Crown wheel in the rotor drive of a toy quadcopter. It turns the rotor shaft and also passes the rotor's lift into a bearing. Heights are from the upper face of the shaft's head.
- Pinion: 9 teeth, module 0.3, 20°, shifted 0.3 module; 3.45 mm over the tips, 2.13 at the root. Its axis is level, crosses the shaft's axis at height 4.3, and the teeth reach from 4.9 to 9.5 mm out. Ratio 5 to 1, backlash 0.12.
- Shaft: head 2.4 across and 0.5 thick; above it a knurled seat, 1.6 across and 3 long.
- Bearing flange above: 4 mm across, underside at 3.3. Leave 0.07 mm at mid-play; lift closes it.
- Housing: radius 8.3; floor at -1.1.
- Load: 5.5 mN·m at most, 7,400 rpm, 0.44 N of lift.
- Needed: 1.2 million a year, dry or lightly oiled.

The wheel rubs on the bearing's flange and on the pinion, so I choose acetal, which slides well with little oil. It is injection moulded.

Depth of mesh is what can go wrong. Lift pushes the wheel's hub against the flange, so the distance from hub face to teeth sets the mesh. I put both in the same half of the mould, where the parting line cannot alter it.

The 45 teeth stand on a rim from radius 6.7 to 7.7. Each gap follows the rack that rolls on the pinion at that radius, so it changes shape across the rim. At 5.5 mN·m the tooth force is only 5.5 / 7.2 = 0.8 N, so 1 mm of face is enough.

A 1 mm web with five holes keeps it light. The 1.56 mm bore presses onto the 1.6 mm seat until the shaft's head bottoms in a recess of the lower boss, which leaves nothing below to catch the floor.

CAD program (FreeCAD, mm):

```python
"""Main gear. A crown wheel, teeth up. It is pressed down onto the shaft's head; lift draws its hub against the lower bush's flange, which sets the depth of mesh.

z = 0 is the web's underside, 0.4 above the upper face of the shaft's head. GEAR_Z, MOTOR_Z, SHAFT_Z and TUBE_Z are heights in the housing, where that face is at 2.0."""

import math
import FreeCAD as App
import Part
from FreeCAD import Vector

SLOPE = math.tan(math.radians(0.75))  # draft
MODULE, PINION_TEETH, WHEEL_TEETH, SHIFT = 0.3, 9, 45, 0.3
BACKLASH, TIP_CLEAR = 0.12, 0.14  # in flight; the wheel may then stand up to 0.087 too high, where the backlash is used up at the rim's outer edge
RATIO = WHEEL_TEETH / PINION_TEETH
GEAR_Z, WHEEL_WEB, WHEEL_RIM, WHEEL_HUB, WHEEL_BOSS = 2.4, 1.0, (6.7, 7.7), 3.6, (4.5, 1.0)
MOTOR_Z = 6.3
SHAFT_Z = 2.0
SHAFT_HEAD = (2.4, 0.5)
GEAR_SEAT = (1.6, 3.0)
BUSH_FLANGE = (4.0, 0.5)
TUBE_Z = (5.8, 17.6)  # the bearing tube's ends, on which the flanges seat
PRESS = 0.04
END_PLAY = 0.07  # each way; lift raises the shaft by this. It is set at assembly, at the shaft's upper end, where the rotor's own hub is pressed on over a feeler of 0.15
SIDES = (-1, 1)


def rod(x, y, z0, z1, d):
    return Part.makeCylinder(d / 2, abs(z1 - z0), Vector(x, y, min(z0, z1)))


def taper(x, y, z0, z1, d, d1=None):
    """A boss or cored hole, d across at z0, narrowing by the draft or to d1."""
    d1 = d - 2 * SLOPE * abs(z1 - z0) if d1 is None else d1
    return Part.makeCone(d / 2, d1 / 2, abs(z1 - z0), Vector(x, y, z0), Vector(0, 0, z1 - z0))


def polar(shape, count):
    """Copies of a shape, evenly spaced about the z axis."""
    return [shape.rotated(Vector(0, 0, 0), Vector(0, 0, 1), i * 360 / count) for i in range(count)]


PITCH_R = MODULE * PINION_TEETH / 2
BASE_R = PITCH_R * math.cos(math.radians(20))
TIP_R, ROOT_R = PITCH_R + MODULE * (0.95 + SHIFT), PITCH_R - MODULE * (1.25 - SHIFT)


def half_tooth(r):
    """Half the angle of a pinion's tooth at radius r, in radians: an involute of 20 degrees."""
    press = math.radians(20)
    involute = lambda a: math.tan(a) - a
    thick = MODULE * (math.pi / 2 + 2 * SHIFT * math.tan(press)) - BACKLASH / 3
    return thick / (2 * PITCH_R) + involute(press) - involute(math.acos(BASE_R / r))


def tooth_gap(radius):
    """At each radius the crown wheel is the rack that rolls on the pinion there; under the pinion's tip the gap runs on straight."""
    r, axis = radius / RATIO, MOTOR_Z - GEAR_Z - END_PLAY
    half = lambda depth: r * half_tooth(r) + BACKLASH / 2 + (r - min(depth, TIP_R)) * math.tan(math.acos(BASE_R / r))
    depths = (ROOT_R, TIP_R, TIP_R + TIP_CLEAR)
    points = [Vector(radius, s * half(depth), axis - depth) for s in SIDES for depth in depths[::-s]]
    return Part.makePolygon(points + points[:1])


(inner, outer), top = WHEEL_RIM, MOTOR_Z - GEAR_Z - END_PLAY - ROOT_R - TIP_CLEAR
gap = Part.makeLoft([tooth_gap(inner - 0.05), tooth_gap((inner + outer) / 2), tooth_gap(outer + 0.05)], True)
seat, bore = SHAFT_Z - GEAR_Z, GEAR_SEAT[0] - PRESS
hub_top = TUBE_Z[0] - BUSH_FLANGE[1] - END_PLAY - GEAR_Z

gear = rod(0, 0, 0, top, 2 * outer)
gear = gear.cut(rod(0, 0, WHEEL_WEB, top + 1, 2 * inner))
gear = gear.fuse([rod(0, 0, 0, hub_top, WHEEL_HUB), rod(0, 0, -WHEEL_BOSS[1], 0, WHEEL_BOSS[0])]).removeSplitter()
gear = gear.cut(polar(gap, WHEEL_TEETH))
gear = gear.cut(polar(rod(4.4, 0, -1, WHEEL_WEB + 1, 2 * 1.1), 5))
gear = gear.cut(rod(0, 0, -WHEEL_BOSS[1] - 1, seat, SHAFT_HEAD[0] + 0.2))
gear = gear.cut(taper(0, 0, seat, seat + 0.25, bore + 0.3, bore - 0.05))
gear = gear.cut(rod(0, 0, -WHEEL_BOSS[1] - 1, hub_top + 1, bore))

result = gear
Part.show(result)
```
